The charging socket of a battery cart sits behind an open window in the front skirt, inside a control box that must stay dry. This part surrounds the socket and separates it from the box.

Datum: middle of the window's sill, on the skirt's rear face; x to the right, z up.

- Window: x −20 to 20, z 0 to 76.
- Socket: x −3 to 19, z 21.5 to 68.5, reaching 57 mm deep.
- Its steel mounting tab: x 19 to 27, same height, 54 mm deep.
- Two M4 socket screws, with heads on the socket's left face, both at z 45, one 24 mm and one 44 mm deep. A straight driver must reach them from the left.
- A separate plate with the cable exits closes the rear. The leads need about 30 mm behind the socket to bend.
- Room: x −80 to 62, z −25 to 117, 140 mm deep.
- Water that enters must run out again.
- 40 a year.

The job is a short rectangular sleeve, so a length of S235 tube does it with one saw cut at each end and no seams to seal along its sides. It is welded to the skirt in front and to the closing plate behind.

The tube is 63.5 × 88.9 mm with a 3 mm wall, which leaves 57.5 × 82.9 mm inside. That clears the mounting tab by nearly 6 mm and leaves 22 mm beside the socket for the screw heads. The tube is set with its inner floor level with the window's sill, so water drains outward.

A length of 90 mm leaves 33 mm behind the socket for the leads.

Two 10 mm holes in the left wall, 24 and 44 mm from the front, line up with the socket's screws and let a driver through. Rubber plugs close them afterwards, so the box stays shut off.

CAD program (FreeCAD, mm):

```python
"""Socket pocket.

The origin is the middle of the tube's front end, on the skirt's rear face: 4 to the right of the brief's datum and 41.45 above it.
x is to the right, y up and z out toward the front, so depths are negative. Heights named UP count from the skirt's lower edge, 75 below the window's sill.
"""

import FreeCAD as App
import Part
from FreeCAD import Vector

WINDOW_UP = 113
WINDOW_H = 76
SOCKET_UP = 120
SOCKET_HOLES = [(24, 0), (44, 0)]
POCKET_W = 63.5
POCKET_H = 88.9
POCKET_L = 90
POCKET_T = 3
POCKET_R = 6
PLUG_D = 10
POCKET_UP = WINDOW_UP - WINDOW_H / 2 - POCKET_T + POCKET_H / 2  # its floor is level with the window's sill, so that it drains outward
POCKET_HOLES = [(-POCKET_W / 2, SOCKET_UP - POCKET_UP + z, -depth) for depth, z in SOCKET_HOLES]


def rounded_block(w, h, r):
    block = Part.makeBox(w, h, POCKET_L, Vector(-w / 2, -h / 2, -POCKET_L))
    return block.makeFillet(r, [e for e in block.Edges if e.BoundBox.ZLength > POCKET_L / 2])


part = rounded_block(POCKET_W, POCKET_H, POCKET_R)
part = part.cut(rounded_block(POCKET_W - 2 * POCKET_T, POCKET_H - 2 * POCKET_T, POCKET_R - POCKET_T))
for at in POCKET_HOLES:
    # the driver's way to the socket's screws, plugged afterwards
    part = part.cut(Part.makeCylinder(PLUG_D / 2, 3 * POCKET_T, Vector(*at) - Vector(POCKET_T, 0, 0), Vector(1, 0, 0)))

result = part
Part.show(result)
```
